Water at 6 bar runs through a thin lance to a spray head that can be unscrewed for cleaning. This fitting ends the lance.

- Lance: stainless tube, 10 mm outside, 0.5 mm wall. The joint is permanent.
- Spray head, measured from its end face: a 10.7 mm bore, 3.5 mm deep with a 30° lead-in, then an M10 x 1 thread down to 11.5 mm.
- Seal: an O-ring, 8 mm inside with 1.5 mm cord, in that bore.
- Water way: 5 mm, as in the head.
- A spanner must hold the fitting, so that the thin tube isn't twisted.
- It hangs at the end of a long lance, so keep it light.
- 40 a year.

One end is for life, the other comes apart. Brass C360 suits both: it solders to stainless with the right flux and cuts clean threads. It is turned from 14 mm hexagon bar, so the spanner flats come with the stock.

The tube enters a 10.1 mm socket, 11 mm deep; the 0.05 mm gap all round draws in solder. Water at 6 bar pushes with 0.6 × 80 = 48 N, which is only 0.14 MPa over the 345 mm² of the joint.

The stub is 10 mm long, 1.5 mm short of the thread's end in the head, so the hexagon's face seats first. Next to that face a land 10.6 mm across backs the O-ring against the water's pressure. The groove behind leaves 1.2 mm for the 1.5 mm cord, a squeeze of 20 %. M10 x 1 thread fills the rest.

The part in OpenSCAD (millimetres):

```openscad
// Lance union.

$fn = 96;

LANCE_D = 10;
WATER_BORE = 5;
WATER_THREAD = 10;
SEAL_BORE = 10.7;
SEAL_LAND = 1.3;
SEAL_DEPTH = 3.5;
SEAL_GLAND = 1.2;

UNION_AF = 14;
UNION_HEX = 15;
UNION_SOCKET = 11;
UNION_STUB = 10;

eps = 0.01;

// The half section of a stub that enters an O-ring's bore, from the end of the O-ring's groove to its shoulder.
function seal_neck(bore, shoulder, way) =
    let (land = bore / 2 - 0.05, root = bore / 2 - SEAL_GLAND)
    [
        [root, shoulder + way * SEAL_DEPTH],
        [root, shoulder + way * SEAL_LAND],
        [land, shoulder + way * SEAL_LAND],
        [land, shoulder]
    ];

socket = [
    [LANCE_D / 2 + 0.05, UNION_HEX],
    [LANCE_D / 2 + 0.05, UNION_HEX - UNION_SOCKET],
    [WATER_BORE / 2, UNION_HEX - UNION_SOCKET]
];

UNION_PROFILE = concat(
    [
        [WATER_BORE / 2, -UNION_STUB],
        [WATER_THREAD / 2 - 0.7, -UNION_STUB],
        [WATER_THREAD / 2, 0.7 - UNION_STUB],
        [WATER_THREAD / 2, -SEAL_DEPTH]
    ],
    seal_neck(SEAL_BORE, 0, -1),
    [
        [7, 0],
        [8.2, 0.7],
        [8.2, UNION_HEX - 0.7],
        [7, UNION_HEX]
    ],
    socket
);

// A half section of (radius, z), revolved.
module spun(profile) {
    rotate_extrude()
        polygon(profile);
}

module hexagon(af) {
    circle(r = af / 2 / cos(30), $fn = 6);
}

intersection() {
    spun(UNION_PROFILE);
    translate([0, 0, -UNION_STUB - eps])
        linear_extrude(height = UNION_STUB + UNION_HEX + 2 * eps)
            hexagon(UNION_AF);
}
```
